The first two reductions of a miniature actuator each need a driven wheel of 26 teeth, and one design should serve both, at 20,000 a year. The driving pinions have module 0.3, 20 deg teeth shifted out by half a module, with 7 teeth at 4.95 mm centres or 8 at 5.10 mm; the tooth force reaches 10 N at stall, in grease. Each wheel is carried by a smaller pinion's plain round stub, 1.92 mm across and 0.5 mm long, with a thrust face 0.05 mm below the wheel's underside, other parts 0.25 mm below and 0.75 mm above it, and the surface of a turning shaft 4.2 mm from its axis.

Both centre distances suit the same wheel, because each equals half the sum of the tooth numbers times the module. The pinions are shifted out, so the wheel is shifted in by half a module. Its tip diameter is 8.04 mm and clears the shaft by 0.18 mm.

The face is 0.5 mm, which leaves 0.25 mm to the part above. At 10 N the load is 10 / (0.5 x 0.3) = 67 MPa before the tooth-form factor, easy for 16MnCr5. The teeth are thinned by 0.03 mm to give backlash.

The wheel is turned and hobbed. Its 1.90 mm hole is a press fit on the stub, with a small lead-in on the side where the stub enters. The joint is then laser-welded, as 0.5 mm of press length is little to carry torque, and the gear is hardened as one piece. A 0.1 mm bevel under the tips helps the wheel slide into mesh.

The model, in FreeCAD:

```python
"""Thin wheel. Gears 1 and 2 have the same wheel."""

from math import acos, cos, pi, radians, sin, tan

import FreeCAD as App
import Part
from FreeCAD import Vector

wheel, face, backlash = 26, 0.5, 0.03
module, pressure_angle, shift, tip_relief = 0.3, 20, 0.5, 0.1  # shift and relief in modules; the wheels carry the backlash
gear_chamfer = 0.1
wheel_hole = 1.9


def seat(d, deep, chamfer_size):
    """A round seat with its lead-in, from z = 0 upward, to be subtracted."""
    mouth = Part.makeCone(d / 2 + chamfer_size / 2, d / 2, chamfer_size)
    bore = Part.makeCylinder(d / 2, deep - chamfer_size, Vector(0, 0, chamfer_size))
    return mouth.fuse(bore)


def tip_d(teeth, x):
    return module * (teeth + 2 + 2 * x - 2 * tip_relief)


def polar(r, t):
    return Vector(r * cos(t), r * sin(t), 0)


def toothed(teeth, x, thinner=0):
    """An involute outline with a tooth on +X and fully rounded roots."""
    a, pitch = radians(pressure_angle), 2 * pi / teeth
    base, root, tip = module * teeth / 2 * cos(a), module * (teeth / 2 - 1.25 + x), (tip_d(teeth, x) + tip_relief * module) / 2
    at_base = (pi / 2 + 2 * x * tan(a) - thinner / module) / teeth + tan(a) - a
    radii = [base + (tip - base) * (k / 6) ** 1.5 for k in range(7)]
    flank = [(r, at_base - tan(acos(base / r)) + acos(base / r)) for r in radii]
    edges = []
    for mid in (k * pitch for k in range(teeth)):
        rising = [polar(r, mid - t) for r, t in flank]
        falling = [polar(r, mid + t) for r, t in reversed(flank)]
        next_tooth = polar(base, mid + pitch - at_base)
        up, down = Part.BSplineCurve(), Part.BSplineCurve()
        up.interpolate(rising)
        down.interpolate(falling)
        edges += [
            up.toShape(),
            Part.Arc(rising[-1], polar(tip, mid), falling[0]).toShape(),
            down.toShape(),
            Part.Arc(falling[-1], polar(root, mid + pitch / 2), next_tooth).toShape(),
        ]
    return Part.Face(Part.Wire(edges))


def wheel_blank():
    """The wheel's blank, bevelled underneath."""
    tip = tip_d(wheel, -shift)
    bevel = Part.makeCone(tip / 2 - gear_chamfer, tip / 2, gear_chamfer)
    rim = Part.makeCylinder(tip / 2, face - gear_chamfer, Vector(0, 0, gear_chamfer))
    # Half a pitch round, so that the seam falls in a tooth gap
    return bevel.fuse(rim).rotated(Vector(0, 0, 0), Vector(0, 0, 1), 180 / wheel)


teeth = toothed(wheel, -shift, backlash).extrude(Vector(0, 0, face))
gear = wheel_blank().common(teeth)

hole = seat(wheel_hole, face, gear_chamfer)
hole.Placement = App.Placement(Vector(0, 0, face), App.Rotation(Vector(1, 0, 0), 180))

result = gear.cut(hole)
Part.show(result)
```
